Design the far side of a rail robot's rear body: ten a year, damp tunnels, 5 to 30 °C. Datum is the hinge axis on the centre plane; x out, y forward, z up, mm.

Flanged bearings (19 × 6, flange 22 × 1.5, outer face x 51.5) sit on the hinge and at y −168, z −26. A 19.08 wheel sleeve, flanged below, stands at x 23, y −168, gripped from z −7 to 14. Its wheel is pushed 41 N out and 41 N up. The front body's face is x 43; its curved slot, 15 wide, 45 long and 6 deep, 37 from the hinge and centred 14° below straight back, stops the swing at 20° each way. A slip puts 1.1 kN there. The floor meets x 44, with M4 threads at y −139 and −197, z −33, and a 26 well round the rear bearing. The opposite side ends at x −11, with M4 threads at y −143.5, z 4 and y −206.5, z −2. A belt roller's M4 screw slides from z −39.5 to −27.5 at y −102. The rail dips inside x 10, in bends of 450 radius down to z 12 at y −143.5 and z 6 at y −206.5.

Everything hangs off one plane between the front body and the belt, so this is a 6 mm plate from x 44 to 50 with brackets growing inward. It is printed flat in PETG; milling it would waste a large block, and ten a year pays for no mould.

The wheel's shelf is 16 mm thick, with a 30 mm wide rib that makes the sleeve's seat 21 mm long. It starts at x 11, so the dipping rail passes with 1 mm to spare, and two 4 mm gussets brace it. Two 9 mm struts run to x −11, 3 mm under the dipping rail, and butt on the opposite side; M4 ties through them resist the spreading force.

The stop is a curved lug, 14 × 19 mm and 6 high, reaching 5 mm into the slot. At 1.1 kN its root sees 1100/226 = 4.9 MPa of shear. The push acts 3.5 mm from the root, and with a section modulus of 567 mm³ it adds 1100 × 3.5/567 = 6.8 MPa of bending across the printed layers; printed solid, PETG holds some 20 MPa there. A 3 mm ring round the rear bearing locates the floor, and its screws are countersunk. The roller gets a tab with a 4.5 mm slot. Bearing seats are reamed 0.04 mm under size.

The model, in FreeCAD:

```python
"""Far arm."""

from math import cos, hypot, radians, sin, sqrt

import FreeCAD as App
import Part
from FreeCAD import Vector

TRACK = 46  # between the two wheels of a pair
CROSS_Z = -26
REAR_SPAN = 170
REAR_Y = -sqrt(REAR_SPAN**2 - CROSS_Z**2)
BREAK, LEAD_IN = 0.3, 0.5  # broken edges; mouths of seats
M4 = 4
M4_CLEAR = 4.5
SINK_D = {M4: 9}
F698_D = 19
PRINT_PRESS = 0.04
PLATE = 6
ARM_X = 44
ARM_OUT = ARM_X + PLATE
SHELF_TOP, SHELF, SHELF_X = 14, 16, 11
SEAT, SEAT_RIB = 21, 30  # length of a bearing sleeve's seat, and width of the rib that gives it under the rear shelves
GUSSET, GUSSET_Z = 4, -22
REAR_SHELF = (-212, -138)
REAR_TIES = [(-143.5, 4), (-206.5, -2)]
STRUT_D = 9
ARM_R, ARM_HALF, ARM_BOTTOM, ARM_CORNER = 19, 44, -42, 14
STOP_W = 14
STOP_H = 6
STOP_R = 37
STOP_ANGLE = 194
STOP_HALF = 4
SEAT_D = F698_D - PRINT_PRESS
TUB_PLAY = 0.3
FLOOR_WELL_R, FLOOR_PILOT = 13, 3  # radius of the floor's well, and height of the ring that fits it
FLOOR_SCREWS = [(REAR_Y + way * 29, -33) for way in (-1, 1)]
SLEEVE_D = 19
PULLEY_D = 27.5
BELT_BACK = 1.7
ROLLER_D = 16
ROLLER_ALONG = 107
ROLLER_SLOT = 12
ROLLER_OFF = PULLEY_D / 2 + BELT_BACK + ROLLER_D / 2
ROLLER_AT = ((REAR_Y * ROLLER_ALONG - CROSS_Z * ROLLER_OFF) / REAR_SPAN, (CROSS_Z * ROLLER_ALONG + REAR_Y * ROLLER_OFF) / REAR_SPAN)
TAB_R = 9
ACROSS = Vector(1, 0, 0)


def rims(shape, *diameters):
    """The circular edges of these diameters."""
    return [e for e in shape.Edges if isinstance(e.Curve, Part.Circle) and any(abs(2 * e.Curve.Radius - d) < 1e-3 for d in diameters)]


def corners(shape, *points):
    """The edges across the plate at these places (y, z)."""
    return [e for e in shape.Edges if any(hypot(e.CenterOfMass.y - y, e.CenterOfMass.z - z) < 1e-3 for y, z in points)]


def rod(diameter, x0, x1, y, z):
    """A cylinder across the rail, from x0 to x1."""
    return Part.makeCylinder(diameter / 2, x1 - x0, Vector(x0, y, z), ACROSS)


def shelf(y0, y1, wheel_y, plate_x, thickness):
    """The bracket that carries a side wheel: a shelf on two gussets, reamed all round for the bearing sleeve."""
    under = SHELF_TOP - thickness
    width = plate_x - SHELF_X
    bracket = Part.makeBox(width, y1 - y0, thickness, Vector(SHELF_X, y0, under))
    parts = [Part.makeBox(width, SEAT_RIB, SEAT, Vector(SHELF_X, wheel_y - SEAT_RIB / 2, SHELF_TOP - SEAT))]
    for y in (y0 + GUSSET, y1):
        points = [Vector(SHELF_X, y, under), Vector(plate_x, y, GUSSET_Z), Vector(plate_x, y, under)]
        parts.append(Part.Face(Part.makePolygon(points + points[:1])).extrude(Vector(0, -GUSSET, 0)))
    bracket = bracket.multiFuse(parts).removeSplitter()
    bracket = bracket.cut(Part.makeCylinder(SLEEVE_D / 2, SEAT + 2, Vector(TRACK / 2, wheel_y, SHELF_TOP - SEAT - 1)))
    return bracket.makeChamfer(BREAK, rims(bracket, SLEEVE_D))


def stop_shape(half_angle, width):
    start, end = STOP_ANGLE - half_angle, STOP_ANGLE + half_angle
    inner, outer = STOP_R - width / 2, STOP_R + width / 2

    def at(radius, angle, along=0):
        a = radians(angle)
        return Vector(ARM_X, radius * cos(a) - along * sin(a), radius * sin(a) + along * cos(a))

    return Part.Face(Part.Wire([
        Part.Arc(at(outer, start), at(outer, STOP_ANGLE), at(outer, end)).toShape(),
        Part.Arc(at(outer, end), at(STOP_R, end, width / 2), at(inner, end)).toShape(),
        Part.Arc(at(inner, end), at(inner, STOP_ANGLE), at(inner, start)).toShape(),
        Part.Arc(at(inner, start), at(STOP_R, start, -width / 2), at(outer, start)).toShape(),
    ]))


rear, step, lug = REAR_Y - ARM_HALF, REAR_Y + ARM_HALF, stop_shape(STOP_HALF, STOP_W)

# The sloping top edge runs from the point where it leaves the round end
run, drop = REAR_SHELF[1], SHELF_TOP - ARM_R
t = -2 * ARM_R * drop / (run**2 + drop**2)
points = [
    Vector(ARM_X, y, z)
    for y, z in [
        (t * run, ARM_R + t * drop),
        (REAR_SHELF[1], SHELF_TOP),
        (rear, SHELF_TOP),
        (rear, ARM_BOTTOM),
        (step, ARM_BOTTOM),
        (step, -ARM_R),
        (0, -ARM_R),
    ]
]
edges = [Part.LineSegment(a, b).toShape() for a, b in zip(points, points[1:])]
edges.append(Part.Arc(points[-1], Vector(ARM_X, ARM_R, 0), points[0]).toShape())
arm = Part.Face(Part.Wire(edges)).extrude(Vector(PLATE, 0, 0))
arm = arm.makeFillet(ARM_CORNER, corners(arm, (rear, ARM_BOTTOM)))
arm = arm.makeFillet(GUSSET, corners(arm, (step, ARM_BOTTOM), (step, -ARM_R)))

# slotted tab for the tension roller
roller_y, roller_z = ROLLER_AT
tab = Part.makeBox(PLATE, 2 * TAB_R, -roller_z, Vector(ARM_X, roller_y - TAB_R, roller_z - TAB_R))
tab = tab.makeFillet(TAB_R - 1, corners(tab, (roller_y - TAB_R, roller_z - TAB_R), (roller_y + TAB_R, roller_z - TAB_R)))
r, top = M4_CLEAR / 2, roller_z + ROLLER_SLOT
a, b = Vector(ARM_X, roller_y - r, roller_z), Vector(ARM_X, roller_y + r, roller_z)
c, d = Vector(ARM_X, roller_y + r, top), Vector(ARM_X, roller_y - r, top)
slot = Part.Face(Part.Wire([
    Part.Arc(a, Vector(ARM_X, roller_y, roller_z - r), b).toShape(),
    Part.LineSegment(b, c).toShape(),
    Part.Arc(c, Vector(ARM_X, roller_y, top + r), d).toShape(),
    Part.LineSegment(d, a).toShape(),
])).extrude(Vector(PLATE, 0, 0))

# pilot for the rear floor
pilot = rod(2 * FLOOR_WELL_R - TUB_PLAY, ARM_X - FLOOR_PILOT, ARM_X, REAR_Y, CROSS_Z)

arm = arm.multiFuse([tab, lug.extrude(Vector(-STOP_H, 0, 0)), pilot]).removeSplitter()
arm = arm.cut(slot)
for y, z in [(0, 0), (REAR_Y, CROSS_Z)]:
    arm = arm.cut(rod(SEAT_D, ARM_X - FLOOR_PILOT - 1, ARM_OUT + 1, y, z))
arm = arm.makeChamfer(LEAD_IN, [e for e in rims(arm, SEAT_D, 2 * FLOOR_WELL_R - TUB_PLAY) if abs(e.CenterOfMass.x - ARM_X) > 1])

sink = (SINK_D[M4] - M4_CLEAR) / 2
for y, z in FLOOR_SCREWS:
    arm = arm.cut(rod(M4_CLEAR, ARM_X - 1, ARM_OUT + 1, y, z))
    arm = arm.cut(Part.makeCone(M4_CLEAR / 2, SINK_D[M4] / 2, sink, Vector(ARM_OUT - sink, y, z), ACROSS))

# The rail pushes the wheel outward with up to 41 N; struts and ties keep the shelves of both sides square
struts = [rod(STRUT_D, -SHELF_X, ARM_OUT, y, z) for y, z in REAR_TIES]
arm = arm.multiFuse([shelf(*REAR_SHELF, REAR_Y, ARM_X, SHELF)] + struts).removeSplitter()
for y, z in REAR_TIES:
    arm = arm.cut(rod(M4_CLEAR, -SHELF_X - 1, ARM_OUT + 1, y, z))

result = arm
Part.show(result)
```
